This housing holds the gears and rack of a hand-cranked sausage stuffer.

Datum: rack axis at mid-height; x right, y rear, z up.
- Rack guide bushes: 25 mm seats on the axis. Their 30 x 2 mm flanges rest at z = ±54.8; each reaches 20 mm inward.
- Fast shaft at y 20.2, z 8.5: 30 mm bush seats at x -29 to -14 and 71 to 86.
- Slow shaft at y 20.2, z -31.5: 21 mm seats at x 18 to 33 and 71 to 86.
- Rack pinion: 29.4 mm diameter, x ±13.5. Large gear: 64.1 mm, x 52 to 68.
- A 5 mm pin is pressed into the gear's hub from the front at x 44.
- Side plates at x ±87, M8 bolts at y -8, z ±48.
- Room: y -21 to 49, z ±56.8.
- Load: 4.5 kN between rack pinion and bolts, or between pinion and a guide at an end stop: the upper guide with the rack right down, the lower one with it right up.
- 3,000 a year.

Six bush seats and four bolt faces must hold their places to each other. One A380 die casting does it, with the bores finished afterwards. At 3,000 a year the die replaces jigged fabrication.

The front is a tray 172 x 112 mm and 20 mm deep, with a 3.5 mm web. Its outer walls thin from 4.7 mm at the web to 3.3 mm at the rim, with 2° draft outside and 3° in the pockets. Bearing blocks stand behind it. Bolt bosses reach out to x ±87 and take 20 mm deep holes.

The 33 mm guide sleeves leave 4 mm round their seats. At an end stop the load runs from the upper or the lower sleeve to the pinion's block, so a rear rib, 6 mm wide and 16 mm deep, joins that block to both sleeves. I estimate 125 MPa at 4.5 kN on the upper sleeve against a yield of 160, to be tested. I have no estimate for the lower sleeve, and the rib spans 20 mm to it against 3 mm to the upper one, so both stops must be tested.

The web has windows for the rack and for the large gear, which reaches 12 mm ahead of the rack axis. A 10 mm round one admits the pin.

The model, in FreeCAD:

```python
"""Gear seat."""

from math import copysign, cos, radians, sin, sqrt, tan

import FreeCAD as App
import Part
from FreeCAD import Vector

PLATE_T = 2.5  # side plates
ROD_X = 94
ROD_D = 9
OUTER_X = ROD_X - ROD_D / 2  # outer face of the side plates
INNER_X = OUTER_X - PLATE_T
BOX_Z = 446
COVER_T = 1.2
COVER_Z = BOX_Z + COVER_T
SEAT_Z, BOLT_Y, BOLT_Z = 504, -8, 48  # the bolts stand ahead of the rack
SHIFT = 0.35
MODULE, PINION_TEETH, GEAR_TEETH = 1.25, 14, 50
RACK_MODULE, RACK_PINION_TEETH = 2, 12
CENTRES = MODULE * (PINION_TEETH + GEAR_TEETH) / 2
PITCH_R = RACK_MODULE * RACK_PINION_TEETH / 2
GEAR_X = 52
GEAR_W = 16
GEAR_HUB_L = 16
PIN_D = 5
PIN_X = GEAR_X - GEAR_HUB_L / 2
GUIDE_SEAT = 25
GUIDE_FLANGE = (30, 2)
RACK_FLAT = 9.5
RACK_PITCH_Y = RACK_FLAT - RACK_MODULE
FAST_Z = 512.5
SLOW_Z = FAST_Z - CENTRES
SHAFT_Y = RACK_PITCH_Y + PITCH_R + SHIFT * RACK_MODULE  # behind the rack
BUSH_D = 21
BUSH_L = 15
LEFT_BUSH_X, INNER_BUSH_X, RIGHT_BUSH_X = -29, 18, 71
THRUST_D = 30
SEAT_X, SEAT_H, SEAT_DEPTH, SEAT_WEB, SEAT_WALL, DRAFT = INNER_X - 1, 112, 20, 3.5, 4.5, 2
SEAT_RIBS = (LEFT_BUSH_X + 1.5, INNER_BUSH_X + BUSH_L - 1.5)
SPINE_X, SPINE_W, SPINE_H, SPINE_L = -21, 6, 16, 68  # a rib at the rear, which ties the rack pinion's block to both sleeves
PAD_Z, PAD_W = SEAT_Z - COVER_Z - GUIDE_FLANGE[1], 2 * SEAT_DEPTH + 4  # the sleeves' ends
SLEEVE_D, SLEEVE_L, BOSS_D, BOSS_L, BLOCK_POCKET = 33, 24, 15, 18, 6
BOLTS = [(BOLT_Y, -BOLT_Z), (BOLT_Y, BOLT_Z)]
BLOCKS = [(LEFT_BUSH_X, FAST_Z, THRUST_D), (RIGHT_BUSH_X, FAST_Z, THRUST_D), (INNER_BUSH_X, SLOW_Z, BUSH_D), (RIGHT_BUSH_X, SLOW_Z, BUSH_D)]


def rectangle(width, height, x=0, z=0):
    """The corners of a rectangle centred on x, z."""
    return [
        (x - width / 2, z - height / 2),
        (x + width / 2, z - height / 2),
        (x + width / 2, z + height / 2),
        (x - width / 2, z + height / 2),
    ]


def outline(corners, radius=0):
    """A closed wire on the XZ plane; a radius rounds its corners, which are then square."""
    points = [Vector(x, 0, z) for x, z in corners]
    if not radius:
        return Part.makePolygon(points + points[:1])
    arcs = []
    for i, point in enumerate(points):
        back = (points[i - 1] - point).normalize() * radius
        ahead = (points[(i + 1) % len(points)] - point).normalize() * radius
        middle = point + (back + ahead) * (1 - sqrt(0.5))
        arcs.append(Part.Arc(point + back, middle, point + ahead))
    edges = []
    for arc, following in zip(arcs, arcs[1:] + arcs[:1]):
        edges.append(arc.toShape())
        edges.append(Part.LineSegment(arc.EndPoint, following.StartPoint).toShape())
    return Part.Wire(edges)


def drafted(start, depth, draft):
    """A wire on the XZ plane drawn out by depth towards -y, narrowing by the draft angle."""
    end = start.makeOffset2D(-abs(depth) * tan(radians(draft)), join=2)
    return Part.makeLoft([start, end.translated(Vector(0, -depth, 0))], True)


def shaft_cylinder(x, z, d):
    """A cylinder on a shaft's axis, as long as a bush."""
    return Part.makeCylinder(d / 2, BUSH_L, Vector(x, SHAFT_Y, z - SEAT_Z), Vector(1, 0, 0))


def bolt_cylinders(side, d, length):
    """Cylinders on the bolts of one side, from the side plate inwards."""
    return [
        Part.makeCylinder(d / 2, length, Vector(side * INNER_X, y, z), Vector(-side, 0, 0))
        for y, z in BOLTS
    ]


def bearing_block(d):
    """A drafted block round a shaft, standing on y = 0."""
    crown_y = SHAFT_Y + d / 2 * sin(radians(DRAFT))
    crown_z = d / 2 * cos(radians(DRAFT))
    foot = crown_z + crown_y * tan(radians(DRAFT))
    a, b = Vector(0, 0, -foot), Vector(0, crown_y, -crown_z)
    c, d_end = Vector(0, crown_y, crown_z), Vector(0, 0, foot)
    profile = Part.Wire(
        [
            Part.LineSegment(a, b).toShape(),
            Part.Arc(b, Vector(0, SHAFT_Y + d / 2, 0), c).toShape(),
            Part.LineSegment(c, d_end).toShape(),
            Part.LineSegment(d_end, a).toShape(),
        ]
    )
    block = Part.Face(profile).extrude(Vector(BUSH_L, 0, 0))
    sides = drafted(outline(rectangle(BUSH_L, 2 * d, BUSH_L / 2)), -2 * d, DRAFT)
    return block.common(sides)


def pocket_end(x):
    """The corners of a tray pocket's end at x, from bottom to top, clear of the bolt bosses."""
    top = SEAT_H / 2 - SEAT_WALL + 0.5
    boss_x, boss_z = INNER_X - BOSS_L, BOLT_Z - BOSS_D / 2
    if abs(x) < boss_x:
        return [(x, -top), (x, top)]
    boss_x = copysign(boss_x, x)
    return [
        (boss_x, -top),
        (boss_x, -boss_z),
        (x, -boss_z),
        (x, boss_z),
        (boss_x, boss_z),
        (boss_x, top),
    ]


def seat_casting():
    """The gear seat without its holes: a ribbed tray ahead of the rack's axis, bearing blocks behind it."""
    seat = drafted(outline(rectangle(2 * SEAT_X, SEAT_H), 3), SEAT_DEPTH, DRAFT)

    walls = [-SEAT_X + SEAT_WALL / 2, *SEAT_RIBS, SEAT_X - SEAT_WALL / 2]
    for left, right in zip(walls, walls[1:]):
        left_end = pocket_end(left + (SEAT_WALL - 1) / 2)
        right_end = pocket_end(right - (SEAT_WALL - 1) / 2)
        pocket = drafted(outline(right_end + left_end[::-1], 3), SEAT_WEB - SEAT_DEPTH, DRAFT + 1)
        seat = seat.cut(pocket.translated(Vector(0, -SEAT_DEPTH, 0)))
    floor_edges = [edge for edge in seat.Edges if abs(edge.CenterOfMass.y + SEAT_WEB) < 0.01]
    seat = seat.makeFillet(1, floor_edges)

    seat = seat.fuse(Part.makeCylinder(SLEEVE_D / 2, SEAT_H, Vector(0, 0, -SEAT_H / 2)))
    for z in (-PAD_Z - SEAT_WALL, PAD_Z):
        seat = seat.cut(Part.makeBox(PAD_W, PAD_W, SEAT_WALL, Vector(-PAD_W / 2, -PAD_W / 2, z)))
    for side in (-1, 1):
        seat = seat.fuse(bolt_cylinders(side, BOSS_D, SEAT_WALL))

    windows = [
        outline(rectangle(GUIDE_SEAT + 1, SEAT_H - 2 * SLEEVE_L), 1),
        outline(
            rectangle(GEAR_W + 3, MODULE * GEAR_TEETH - 2, GEAR_X + GEAR_W / 2, FAST_Z - SEAT_Z), 1
        ),
    ]
    pin_window = Part.makeCone(
        PIN_D,
        PIN_D + SEAT_DEPTH * tan(radians(DRAFT + 1)),
        SEAT_DEPTH,
        Vector(PIN_X - 1, 0, FAST_Z - SEAT_Z),
        Vector(0, -1, 0),
    )  # the spring pin is pressed in through it, while an anvil backs the gear's hub from the open rear
    clearing = outline(rectangle(SLEEVE_D + 1, SEAT_H - 2 * SLEEVE_L))
    for way in (-1, 1):
        for window in windows:
            seat = seat.cut(drafted(window, way * SEAT_DEPTH, -DRAFT - 1))
    seat = seat.cut(pin_window)
    seat = seat.cut(drafted(clearing, -SEAT_DEPTH, -DRAFT - 1))
    seat = seat.cut(drafted(clearing, SEAT_DEPTH, -DRAFT - 1).translated(Vector(0, -SEAT_WEB, 0)))

    gap_z = SEAT_H / 2 - SLEEVE_L
    spine = outline(
        [
            (SPINE_X, SPINE_L / 2),
            (SPINE_X, -SPINE_L / 2),
            (0, -PAD_Z),
            (0, -gap_z),
            (SPINE_X + SPINE_W, -gap_z),
            (SPINE_X + SPINE_W, gap_z),
            (0, gap_z),
            (0, PAD_Z),
        ]
    )
    seat = seat.fuse(drafted(spine, -SPINE_H, DRAFT + 1))

    for x, z, bore in BLOCKS:
        d = bore + 2 * SEAT_WALL
        seat = seat.fuse(bearing_block(d).translated(Vector(x, 0, z - SEAT_Z)))
        top = z - SEAT_Z + d / 2 - 3
        bottom = max(top - d + 6, BOSS_D / 2 + 2 - BOLT_Z if x == RIGHT_BUSH_X else -SEAT_H)
        mouth = outline(
            rectangle(BLOCK_POCKET, top - bottom, x + BUSH_L / 2 - 0.3, (top + bottom) / 2), 1.5
        )
        pocket = (
            drafted(mouth, -SEAT_WEB - 1.5 - SHAFT_Y / 2, DRAFT + 1)
            .translated(Vector(0, -SEAT_WEB - 1.5, 0))
            .cut(shaft_cylinder(x, z, d - 1))
        )
        seat = seat.cut(pocket)
    return seat


seat = seat_casting().cut(Part.makeCylinder(GUIDE_SEAT / 2, 2 * SEAT_H, Vector(0, 0, -SEAT_H)))
for x, z, bore in BLOCKS:
    seat = seat.cut(shaft_cylinder(x, z, bore))
for side in (-1, 1):
    seat = seat.cut(bolt_cylinders(side, 8, BOSS_L + 2))

result = seat.removeSplitter()
Part.show(result)
```
